One motor turns two sweeping brushes through spur gears. Design the case that carries the train at the brushes' driven ends.

Datum: rear brush axis in the joint face with the brush housing; x forward, z up, depth away from the brushes, mm.

- Brush spindles at (0, 0) and (30, 0), each in a bearing 9 across, lying from -2.2 to 1.8 deep.
- Idlers, radius 9.5, at (6, 11.8) and (24, 11.8); double gear, radius 13.8, at (-2.1, 21.4); all on 3 mm pins.
- Gears lie 2.2 to 10.2 deep; a lid closes the case beyond them. It also carries a second bearing for each spindle and the far ends of the double gear's and the front idler's pins.
- Motor at (-12, 34), on the brush side: 10 mm boss, two M2.5 holes 16 apart, one above the other.
- The housing accepts screws at (-19.6, -2.5) and (43, 13.5).
- Peak 0.13 N m at a brush: 31 N at its teeth.
- Dust and hair outside.
- 200,000 a year.

Pins and bearings are pressed straight into this case, and tooth forces reach 31 N, so it is moulded in glass-filled nylon, PA6-GF30, which is stiff and holds a press fit.

A 1.8 mm floor carries every axis, so one moulding sets all the centre distances at that end. At the far end the lid, which centres on the two pins that it holds, must repeat those between the spindles and these pins. The wall follows the gears' outline, 1.3 mm thick at the rim and slightly more at the floor, and is 10.6 mm deep. That leaves 0.4 mm beyond the gears.

The bearings sit in seats 4 mm long, which taper from 9.03 to 8.95 mm and so grip them, in bosses that reach 3.5 mm toward the brushes. The idlers' pins get bosses of the same height, so each sits in a hole 5.6 mm long. The double gear's pin has only the floor and its pad, 2.1 mm, and relies on the lid to hold its far end. Raised pads round the pins keep the gears off the floor.

Four screw bosses for the lid stand round and inside the wall. A flat flange closes the brush housing's end and takes its two screws. All features draw in one direction, so the mould needs no slides.

The model, in CadQuery:

```python
"""Gearbox. The brief's datum lies at x = 17, y = 72, z = 15.5 here, and depth runs along +y."""

import math
import cadquery as cq

DRAFT = 0.55
SMALL_PILOT, SMALL_CLEAR = 1.7, 2.5  # for tapping screws 2.2
PIN_FIT = 0.03
LEAD_IN = 0.3  # at the mouths of seats and pin holes
BRUSH_XS = (17, 47)
BRUSH_Z = 15.5
BRUSH_MID = sum(BRUSH_XS) / 2
GUARD_FLOOR = 8.7
MOUTH = (1.2, 62.8, -81.5, 68.5)
HOUSING_END = 72
HOUSING_ROOF = 33.5
BRUSH_MODULE, BRUSH_TEETH, BRUSH_IDLER_TEETH, BRUSH_STAGE = 0.6, 14, 30, (0.5, 54, 10, 12)  # first stage: module, wheel, pinion, its small gear
GEARBOX_RIM, GEARBOX_SCREWS = 10.6, [(BRUSH_MID, 13.5), (-3, 31), (51, 37), (19.5, 55)]
GEARBOX_FIXINGS = [(-2.6, 13), (60, 29)]
BRUSH_TRAIN = (130, 128)  # headings from the rear idler to the compound gear and on to the motor


def polar(r, angle, centre=(0, 0)):
    return centre[0] + r * math.cos(math.radians(angle)), centre[1] + r * math.sin(math.radians(angle))


def heading(a, b):
    return math.degrees(math.atan2(b[1] - a[1], b[0] - a[0]))


def gearbox(z):
    """The workplane (x, z) at a height; the gears lie at negative heights, toward +y."""
    return cq.Workplane("XZ", origin=(0, HOUSING_END - z, 0))


def belt(z, *circles, grow=0):
    """The outline of a belt round circles (x, y, r), given anticlockwise."""
    circles = [(x, y, r + grow) for x, y, r in circles]
    pairs = list(zip(circles, [*circles[1:], circles[0]]))
    normals = [heading(a, b) - math.degrees(math.acos((a[2] - b[2]) / math.dist(a[:2], b[:2]))) for a, b in pairs]
    wire = gearbox(z).moveTo(*polar(circles[0][2], normals[-1], circles[0]))
    for (a, b), before, n in zip(pairs, [normals[-1], *normals], normals):
        middle = before + (n - before) % 360 / 2
        wire = wire.threePointArc(polar(a[2], middle, a), polar(a[2], n, a)).lineTo(*polar(b[2], n, b))
    return wire.close().val()


def belt_block(circles, z0, z1, draft, grow=0):
    """A solid with the belt's outline at z0, which narrows toward z1 by the draft."""
    inset = abs(z1 - z0) * math.tan(math.radians(draft))
    wires = [belt(z0, *circles, grow=grow), belt(z1, *circles, grow=grow - inset)]
    return cq.Workplane(obj=cq.Solid.makeLoft(wires, True))


def discs(d, centres, z0, z1, draft=0):
    return gearbox(z0).pushPoints(centres).circle(d / 2).extrude(z1 - z0, taper=draft)


def lead_in(d, centres, mouth):
    """Cones that chamfer the mouths of bores."""
    cone = cq.Solid.makeCone(d / 2 + LEAD_IN, d / 2 - 0.55, LEAD_IN + 0.55)
    return gearbox(mouth).pushPoints(centres).eachpoint(lambda loc: cone.moved(loc), True)


IDLER_APART = BRUSH_MODULE * BRUSH_IDLER_TEETH
IDLER_Z = BRUSH_Z + math.sqrt((BRUSH_MODULE * (BRUSH_TEETH + BRUSH_IDLER_TEETH) / 2) ** 2 - ((BRUSH_XS[1] - BRUSH_XS[0] - IDLER_APART) / 2) ** 2)
BRUSH_IDLERS = [(BRUSH_MID - IDLER_APART / 2, IDLER_Z), (BRUSH_MID + IDLER_APART / 2, IDLER_Z)]
BRUSH_COMPOUND = polar(BRUSH_MODULE * (BRUSH_IDLER_TEETH + BRUSH_STAGE[3]) / 2, BRUSH_TRAIN[0], BRUSH_IDLERS[0])
BRUSH_MOTOR = polar(BRUSH_STAGE[0] * (BRUSH_STAGE[1] + BRUSH_STAGE[2]) / 2, BRUSH_TRAIN[1], BRUSH_COMPOUND)
BRUSH_AXES = [(x, BRUSH_Z) for x in BRUSH_XS]
PINS = [*BRUSH_IDLERS, BRUSH_COMPOUND]


def gearbox_block(z0, z1, grow=0):
    gears = [(*BRUSH_AXES[0], 6.7), (*BRUSH_AXES[1], 6.7), (*BRUSH_IDLERS[1], 11.6), (*BRUSH_COMPOUND, 15.9)]
    motor = [(*BRUSH_COMPOUND, 15.8), (*BRUSH_MOTOR, 13)]
    return belt_block(gears, z0, z1, 0.8, grow).union(belt_block(motor, z0, z1, 0.8, grow))


# flange with rounded corners
CORNER = 1.5
x0, x1 = GEARBOX_FIXINGS[0][0] - 2.4 + CORNER, MOUTH[1] + 1.8 - CORNER
y0, y1 = GUARD_FLOOR + 0.1 + CORNER, HOUSING_ROOF - CORNER
box = belt_block([(x0, y0, CORNER), (x1, y0, CORNER), (x1, y1, CORNER), (x0, y1, CORNER)], 0, -1.8, 1)

# case and its screw lugs, hollowed from the rim
box = box.union(gearbox_block(0, -GEARBOX_RIM, 0.15))
for at, toward in zip(GEARBOX_SCREWS[1:], (BRUSH_COMPOUND, BRUSH_IDLERS[1], BRUSH_COMPOUND)):
    lug = [(*at, 2.6), (*polar(5, heading(at, toward), at), 2.8)]
    box = box.union(belt_block(lug, 0, -GEARBOX_RIM, 0.8))
box = box.cut(gearbox_block(-GEARBOX_RIM, -1.8, -1.3))

# bosses
box = (
    box.union(discs(5, GEARBOX_SCREWS[:1], -1, -GEARBOX_RIM, 0.8))
    .union(discs(12.6, BRUSH_AXES, 0, 3.5, DRAFT))
    .union(discs(6.6, BRUSH_IDLERS, 0, 3.5, DRAFT))
    .union(discs(5.5, PINS, -1, -2.1))
)

# seats and holes
motor_screws = [(BRUSH_MOTOR[0], BRUSH_MOTOR[1] + 16 / 2), (BRUSH_MOTOR[0], BRUSH_MOTOR[1] - 16 / 2)]
box = (
    box.cut(discs(9.03, BRUSH_AXES, -1.8, 2.2, DRAFT))
    .cut(discs(7, BRUSH_AXES, 4, -2.2))
    .cut(discs(3 - PIN_FIT, PINS, 4, -2.2))
    .cut(discs(SMALL_CLEAR, GEARBOX_FIXINGS, 4, -2.2))
    .cut(discs(10 + 0.1, [BRUSH_MOTOR], 4, -2.2))
    .cut(discs(2.5 + 0.2, motor_screws, 4, -2.2))
    .cut(discs(SMALL_PILOT, GEARBOX_SCREWS, -2, -GEARBOX_RIM))
    .cut(lead_in(9, BRUSH_AXES, -1.8))
    .cut(lead_in(3, PINS, -2.1))
)

result = box
```
